A prosthetic arm is worn in a rigid round cuff, and the child's skin needs a soft layer between. Positions run from the cuff's rim.

- The cuff's bore is 51.2 mm across and straight for 55 mm. The limb is 47 mm across.
- A window 40 mm wide opens the cuff on the palm side, from 14 to 54 mm.
- A panel 39.2 mm wide slides straight in through that window by up to 5 mm and presses the limb with up to 35 N. Nothing may catch it.
- The rim is where the cuff would chafe most, so it must be padded nearly all round.
- It is worn daily against sweat, and must go in through the rim.
- 100 a year.

Between bore and limb there is 2.1 mm on each side, so I take 2 mm foam. It is one flat strip, cut to shape and rolled warm over a form, so it lies in the bore without wrinkles.

At the rim a band 11.5 mm wide runs round 356 degrees. It starts 1.5 mm inside the rim, clear of the rim's round edge, and ends 1 mm before the window. The open seam of 4 degrees lets the strip close up as it goes in, and it lies on the window's side.

Beyond the band the liner spans only 242 degrees. Its inner corners then stand 20.2 mm off the middle plane, against 19.6 mm for the panel's sides, so the panel passes with 0.6 mm to spare on each side. The liner is 51 mm long and stops before the straight bore ends.

The part in build123d (millimetres):

```python
"""Cuff liner.

Y runs into the cuff from the liner's outer end, which lies 1.5 mm inside the cuff's rim. The bore's axis is at X = 0, Z = 25.6, and the seam is at the origin.
The constants for places along the cuff count from the wrist instead, with the rim at -209.
"""

from build123d import *

CUFF_REAR, CUFF_R, CUFF_WALL, CUFF_TAPER = -209, 28, 2.4, -156
LINER_X, LINER_WRAP, LINER_T = (CUFF_REAR + 1.5, CUFF_TAPER - 0.5), 356, 2
LINER_BAND, LINER_BACK = 11.5, 242  # only a band at the rim goes all round; beside the window the liner spans this angle


def outline(corners, radius=0, plane=Plane.XY):
    """A polygon with rounded corners; a corner's third number is a radius of its own."""
    with BuildSketch(plane) as shape:
        with BuildLine():
            Polyline([c[:2] for c in corners], close=True)
        make_face()
        for corner in corners:
            if r := corner[2] if len(corner) > 2 else radius:
                fillet(shape.vertices().sort_by_distance(corner[:2])[0], r)
    return shape.sketch


def rectangle(u, v, radius=0, plane=Plane.XY):
    """Between two values along each axis of the plane."""
    return outline([(u[0], v[0]), (u[1], v[0]), (u[1], v[1]), (u[0], v[1])], radius, plane)


def rolled_foam(wide, start, wrap):
    """A strip of the liner's foam, rolled up about Y from that angle past the origin, in the part being built."""
    axis = Axis((0, 0, CUFF_R - CUFF_WALL), (0, -1, 0))
    revolve(rectangle((0, wide), (0, LINER_T), plane=Plane.YZ).rotate(axis, start), axis, wrap)


with BuildPart() as liner:
    rolled_foam(LINER_BAND, 0, LINER_WRAP)
    rolled_foam(LINER_X[1] - LINER_X[0], (LINER_WRAP - LINER_BACK) / 2, LINER_BACK)

result = liner.part
```
